The tail of a sealed robot body has an opening of 60.6 x 27 mm. The part to design closes it and carries what the user needs there. Around the opening's centre are four M3 inserts, 4 mm deep, at ±35.8 and ±15.8 mm, and an O-ring in the body's own groove, 64.6 x 31 mm on its centreline. To be mounted: a camera with an M8 x 0.5 barrel and a 10 mm body behind; a lamp on a 20 x 11 mm board, with M2 screws 14 mm apart; a 9 x 1 mm window for each; a charging socket and a pressure vent, both M8 x 1; and a push button for a 12 mm hole, with a 14 mm head and a 14 mm nut. All must stay tight to IP67 and survive being thrown; 500 a year.

The threads and the flat sealing face decide for metal, and at 500 a year I mill it from 6061 plate in two set-ups and anodise it black.

A flange of 78.8 x 38.8 mm covers the O-ring and the screws. It is 1.5 mm thick, so M3 x 5 screws reach 3.5 mm into the inserts. The middle rises to 6.5 mm, enough for about six turns of M8 x 1.

Camera and lamp stand one above the other on the centre line, 11.5 mm apart, which leaves 1 mm between the camera's body and the lamp's board. A pad around them adds 1.5 mm, and both windows lie 1 mm below its face, safe from scrapes. The lamp board's screw holes are blind, so they can't leak.

Socket and vent are stacked 19 mm to one side, and the button is 20 mm to the other. A dish 1 mm deep sinks most of the button's head.

The model, in build123d:

```python
"""Tail bezel."""

import math
from build123d import *

SIDES = (1, -1)  # the two signs of a mirrored pair; seen from outside, +x is right and +y up
M3_HOLE = 3.4
BEZEL_BOLT_X, BEZEL_BOLT_Z, BEZEL_EDGE, BEZEL_FLANGE_T = 35.8, 15.8, 3.6, 1.5
BEZEL_FLANGE = (2 * (BEZEL_BOLT_X + BEZEL_EDGE), 2 * (BEZEL_BOLT_Z + BEZEL_EDGE), BEZEL_EDGE)
BEZEL_W, BEZEL_H, BEZEL_R, BEZEL_T, BEZEL_EDGE_R = 67, 34, 6, 6.5, 2
CAMERA_Y = 5.5
LIGHT_Y = -6
EYE_PANE_D = 9
EYE_BORE = 7.5
BROW_W = 14
BROW_L = 25
BROW_R = 3
BROW_T = 1.5
PANE_DEEP = 2
PANE_PLAY = 0.2
LIGHT_TAP = (1.6, 4.8, 2, 4.1)
CHARGE_AT, VENT_AT, LIGHT_BOLT = (-19, 6.5), (-19, -7), 7  # charging socket, vent and light board screws
BUTTON_AT, BUTTON_HOLE, BUTTON_DISH_D, BUTTON_DISH = (20, 0), 12.2, 17, 1
LIGHT_BOARD_HOLES = [(s * LIGHT_BOLT, 0) for s in SIDES]
FLIP = Rot(0, 180, 0)
BEZEL_BOLTS = [(s * BEZEL_BOLT_X, t * BEZEL_BOLT_Z) for s in SIDES for t in SIDES]


def turned(*profile):
    """A body of revolution about z through (diameter, z) points."""
    with BuildPart(mode=Mode.PRIVATE) as body:
        with BuildSketch(Plane.XZ):
            Polygon(*[(d / 2, z) for d, z in profile], align=None)
        revolve(axis=Axis.Z)
    return body.part


def drilled(d, depth, tap_d=None, tap_depth=0):
    """A blind hole from z = 0 down, with its drill point and, if tapped, its thread."""
    mouth = [(tap_d, 0), (tap_d, -tap_depth), (d, -tap_depth)] if tap_d else [(d, 0)]
    return turned((0, 0), *mouth, (d, -depth), (0, -depth - d / 2 / math.tan(math.radians(70))))


def bezel_blank(eye_x):
    """Flange, body, and the pad with the seats of camera and light, which stand at x = eye_x. z = 0 lies on the robot's body."""
    light_hole = drilled(*LIGHT_TAP)
    with BuildPart(mode=Mode.PRIVATE) as bezel:
        with BuildSketch():
            RectangleRounded(BEZEL_W, BEZEL_H, BEZEL_R)
        extrude(amount=BEZEL_T)
        fillet(bezel.edges().group_by(Axis.Z)[-1], BEZEL_EDGE_R)
        with BuildSketch():
            RectangleRounded(*BEZEL_FLANGE)
            with Locations(*BEZEL_BOLTS):
                Circle(M3_HOLE / 2, mode=Mode.SUBTRACT)
        extrude(amount=BEZEL_FLANGE_T)
        with BuildSketch(Plane.XY.offset(BEZEL_T)):
            with Locations((eye_x, (CAMERA_Y + LIGHT_Y) / 2)):
                RectangleRounded(BROW_W, BROW_L, BROW_R)
        extrude(amount=BROW_T)
        for y, d in ((CAMERA_Y, 8), (LIGHT_Y, EYE_BORE)):  # the camera's bore is tapped M8 x 0.5
            with Locations((eye_x, y, BEZEL_T + BROW_T)):
                CounterBoreHole(d / 2, (EYE_PANE_D + PANE_PLAY) / 2, PANE_DEEP, BEZEL_T + BROW_T)
        add([Pos(eye_x + x, LIGHT_Y + y) * FLIP * light_hole for x, y in LIGHT_BOARD_HOLES], mode=Mode.SUBTRACT)
    return bezel.part


blank = bezel_blank(0)
with BuildPart() as bezel:
    add(blank)
    with Locations((*CHARGE_AT, BEZEL_T), (*VENT_AT, BEZEL_T)):
        Hole(4)  # M8 x 1
    with Locations((*BUTTON_AT, BEZEL_T)):
        CounterBoreHole(BUTTON_HOLE / 2, BUTTON_DISH_D / 2, BUTTON_DISH)

result = bezel.part
```
